Each air line of a robot tool changer ends in a small insert in the coupling face: your part. Towards the tool it meets a rubber bush that seals on a 90° cone, about 7.5 mm across. Towards the robot it is the seat of a shut-off valve.

Depths count from the coupling face. The hole in the aluminium plate is 10.5 mm wide to 1.4, 8.9 to 3.6, 8.5 H7 to 5.9, then 8. A lead-in for the O-ring opens the 8.9 mm part to 9.8 at the step and ends 2.2 deep. A 7 x 1 O-ring should seal against the 8.9 mm part. The valve has a 3.6 mm nose reaching forward to 0.4, a 5 mm lip that must stop at 2.4, and an O-ring 6.15 mm across, centred at 3.7, with a 6.4 mm head behind it; it opens 2 mm backwards. Air at 0.7 MPa and the valve spring push the insert out with 49 N. It must stay behind the coupling face and be removable from the back. 7,200 a year.

Six to a changer makes 7,200 a year, all round and small: bar work in free-cutting brass C360, nickel plated.

A press fit holds it, with no thread or screw in the face. The 8.56 mm land grips the 8.5 mm bore, and it passes through the 8.9 mm part without touching the surface that the O-ring needs. I expect the fit to hold well above 49 N, to be tested. A punch from behind drives the seat out.

The front face lies 0.4 mm deep, and a 10.2 mm flange sits on the hole's step. The outer cone is 7.6 mm wide at its mouth and narrows at 90° to a 4.4 mm throat, which lets the nose through and stops the 5 mm lip at 2.4. Behind it, a 60° cone opens from 5.2 to 7 mm and squeezes the valve's O-ring.

CAD program (CadQuery, mm):

```python
"""Port seat. The outer cone takes the tool half's rubber bush, the inner one the poppet's ring."""

import math
import cadquery as cq

LEAD_ANGLE = 30
SEAT_FLANGE_D = 10.2
SEAT_FACE = -0.4
SEAT_CONE_D = 7.6
THROAT_D = 4.4
PORT_RECESS_DEPTH = 1.4
SEAT_D, SEAT_LEAD, SEAT_END, SEAT_COLLAR_D = 8.56, 0.2, -5.8, 8.8  # pressed in from the face, driven out from the back
SEAT_GROOVE_D = 7.3
SEAT_GROOVE = (-2.2, -3.5)
THROAT_END, SEAT_NECK_D, SEAT_NECK_END, SEAT_BORE_D = -2.4, 5.2, -3.2, 7  # a 60 degree valve seat between neck and bore squeezes the poppet's ring 12%


def lead_length(step):
    """Length along the axis of a slope at LEAD_ANGLE to it that is step deep: the press land's lead and the valve's cone."""
    return step / math.tan(math.radians(LEAD_ANGLE))


front, back = SEAT_GROOVE
seat = (
    cq.Workplane("XZ")
    .polyline([
        (SEAT_CONE_D / 2, SEAT_FACE), (SEAT_FLANGE_D / 2, SEAT_FACE), (SEAT_FLANGE_D / 2, -PORT_RECESS_DEPTH),
        (SEAT_COLLAR_D / 2, -PORT_RECESS_DEPTH), (SEAT_COLLAR_D / 2, front), (SEAT_GROOVE_D / 2, front), (SEAT_GROOVE_D / 2, back),
        (SEAT_D / 2, back), (SEAT_D / 2, SEAT_END + lead_length(SEAT_LEAD)), (SEAT_D / 2 - SEAT_LEAD, SEAT_END),
        (SEAT_BORE_D / 2, SEAT_END), (SEAT_BORE_D / 2, SEAT_NECK_END - lead_length((SEAT_BORE_D - SEAT_NECK_D) / 2)),
        (SEAT_NECK_D / 2, SEAT_NECK_END), (SEAT_NECK_D / 2, THROAT_END), (THROAT_D / 2, THROAT_END),
        (THROAT_D / 2, SEAT_FACE - (SEAT_CONE_D - THROAT_D) / 2)])
    .close()
    .revolve(360, (0, 0, 0), (0, 1, 0))
)

result = seat
```
